- Houses the cable ends behind a robot's cast base. Its open back is closed by a plate with four upright sockets, spanning y = −227 to 222 and z = 35 to 195 mm.
- Datum: x = 0 on the base's rear face, y from the middle, z from the floor.
- Base: M8 threads at y = ±140, z = 45 and 155, and at y = ±45, z = 132; an M6 earth thread at y = −140, z = 100; a cable opening 206 × 80 mm centred at z = 78.
- Cables up to 19 mm thick leave the sockets 14 mm inside the plate's outer face and turn sideways at 57 mm radius.
- The plate is screwed from the sides with M6 screws at x = 40, z = 77 and 137.
- On top: M6 fixings at x = 70, y = −187 and 75, and at x = 53, y = 95 and 239; cable entries of 14 mm at x = 53, y = 167 and x = 20, y = 0.
- A turning dog passes over at z = 265.
- Dust and spatter; 3,000 a year.

One blank of 3 mm DC01 with four flaps makes the whole box, so there is no welding. It is laser-cut, folded and painted.

Cable bending sets the depth. At 91 mm, a 19 mm cable turning at 57 mm radius still clears the front wall by 7.5 mm. The box is 520 mm wide and 214 mm high, which surrounds the sockets, and it starts 8 mm above the floor. Its top at z = 222 leaves 43 mm under the dog.

The flaps widen past their bends. Top and floor lap over the sides and close the corners, and sealer fills the seams and the 3 mm corner reliefs before painting.

The front wall repeats the base's holes and its cable opening. Sheet of 3 mm is too thin for M6 threads, so the top has four 8.7 mm holes for clinch nuts, beside two 14 mm holes for the cable entries.

The model, in FreeCAD:

```python
"""Connector box. The model's x runs across the base, y up from the floor and z back from the base's rear face: they are the brief's y, z and x.
ARCH_AT, BATTERY_AT and GROMMET_AT count from the robot's upright axis, which lies 341 ahead of that face."""

import math
import FreeCAD as App
import Part
from FreeCAD import Vector

CLEAR = {4: 4.5, 5: 5.5, 6: 6.6, 8: 9, 10: 11, 12: 13.5, 16: 17.5, 20: 24}
X = Vector(1, 0, 0)
Y = Vector(0, 1, 0)
Z = Vector(0, 0, 1)


def corners(u, v, centre=(0, 0)):
    return [(centre[0] + a, centre[1] + b) for a in (-u, u) for b in (-v, v)]


def polygon(points):
    return Part.Face(Part.makePolygon(points + points[:1]))


def edge_frame(start, end):
    angle = math.degrees(math.atan2(start[1] - end[1], start[0] - end[0]))
    return App.Placement(Vector(end[0], end[1], 0), App.Rotation(Z, angle))


CLINCH_HOLE = 8.7
GROMMET_HOLE = 14
BATTERY_EARS = [(0, -72), (0, 72)]
BASE_X = 345
BOX_BOLTS = corners(140, 55, (0, 100))
HARNESS_WINDOW = (206, 80, 78)  # the cable opening in the front wall: width, height, height of its middle over the floor
EARTH_STUD = (-140, 100)  # in the connector box
TRAY_BOLTS = [(-45, 132), (45, 132)]
BOX_T = 3
BOX_WIDTH, BOX_HEIGHT, BOX_DEPTH, BOX_LIFT = 520, 214, 91, 8
BOX_SIDE_SCREWS = (40, (77, 137))  # behind the front wall; heights
ARCH_AT = (411, -56)
ARCH_SPAN = 206
ARCH_T = 6
ARCH_HOLE = 16
ARCH_SCREWS = [(ARCH_AT[0], ARCH_AT[1] + side * (ARCH_SPAN / 2 + 2 * ARCH_T + ARCH_HOLE)) for side in (-1, 1)]
BATTERY_AT = (394, 167)
BOX_NUTS = ARCH_SCREWS + [(BATTERY_AT[0] + u, BATTERY_AT[1] + v) for u, v in BATTERY_EARS]
BOX_FRONT = BASE_X - 4
GROMMET_AT = BOX_FRONT + 20


def flap(start, end, ear):
    """A bend on the wall's edge, with an inner radius of one thickness, and the flap behind it.
    Past the bend it widens by an ear on each side, and so closes the corners."""
    width, outer = math.dist(start, end), 2 * BOX_T
    section = polygon([Vector(0, 0, 0), Vector(width, 0, 0), Vector(width, 0, BOX_T), Vector(0, 0, BOX_T)])
    bend = section.revolve(Vector(0, 0, outer), X, 90)
    deep = BOX_DEPTH - 2 * BOX_T
    outline = [(0, 0), (width, 0), (width, 0.5), (width + ear, 0.5), (width + ear, deep), (-ear, deep), (-ear, 0.5), (0, 0.5)]
    flat = polygon([Vector(u, outer, v + outer) for u, v in outline]).extrude(Vector(0, -BOX_T, 0))
    matrix = edge_frame(start, end).toMatrix()
    return [bend.transformed(matrix), flat.transformed(matrix)]


half, v0, v1 = BOX_WIDTH / 2 - 2 * BOX_T, BOX_LIFT + 2 * BOX_T, BOX_LIFT + BOX_HEIGHT - 2 * BOX_T
r = BOX_T  # corner relief
back, heights = BOX_SIDE_SCREWS
over, under = r + 2 * BOX_T, r + BOX_T - 0.2  # top and floor lap over the sides; the seams and reliefs get seam sealer before the paint

wall = [(r - half, v0), (half - r, v0), (half - r, v0 + r), (half, v0 + r), (half, v1 - r), (half - r, v1 - r), (half - r, v1), (r - half, v1), (r - half, v1 - r), (-half, v1 - r), (-half, v0 + r), (r - half, v0 + r)]
box = polygon([Vector(u, v, 0) for u, v in wall]).extrude(Vector(0, 0, BOX_T))
flaps = (flap(wall[3], wall[4], under) + flap(wall[9], wall[10], under)
         + flap(wall[0], wall[1], over) + flap(wall[6], wall[7], over))
box = box.fuse(flaps).removeSplitter()

# front wall
wide, high, middle = HARNESS_WINDOW
window = Part.makeBox(wide, high, BOX_T + 2, Vector(-wide / 2, middle - high / 2, -1))
window = window.makeFillet(10, [e for e in window.Edges if e.BoundBox.ZLength > BOX_T])
openings = [window]
for y, z, d in [(y, z, CLEAR[8]) for y, z in BOX_BOLTS + TRAY_BOLTS] + [(*EARTH_STUD, CLEAR[6])]:
    openings.append(Part.makeCylinder(d / 2, BOX_T + 2, Vector(y, z, -1), Z))

# top
for (x, y), d in [(at, CLINCH_HOLE) for at in BOX_NUTS] + [(BATTERY_AT, GROMMET_HOLE), ((GROMMET_AT, 0), GROMMET_HOLE)]:
    openings.append(Part.makeCylinder(d / 2, 3 * BOX_T, Vector(y, v1, x - BOX_FRONT), Y))

# both sides
for z in heights:
    openings.append(Part.makeCylinder(CLEAR[6] / 2, BOX_WIDTH + 2, Vector(-BOX_WIDTH / 2 - 1, z, back), X))

result = box.cut(openings)
Part.show(result)
```
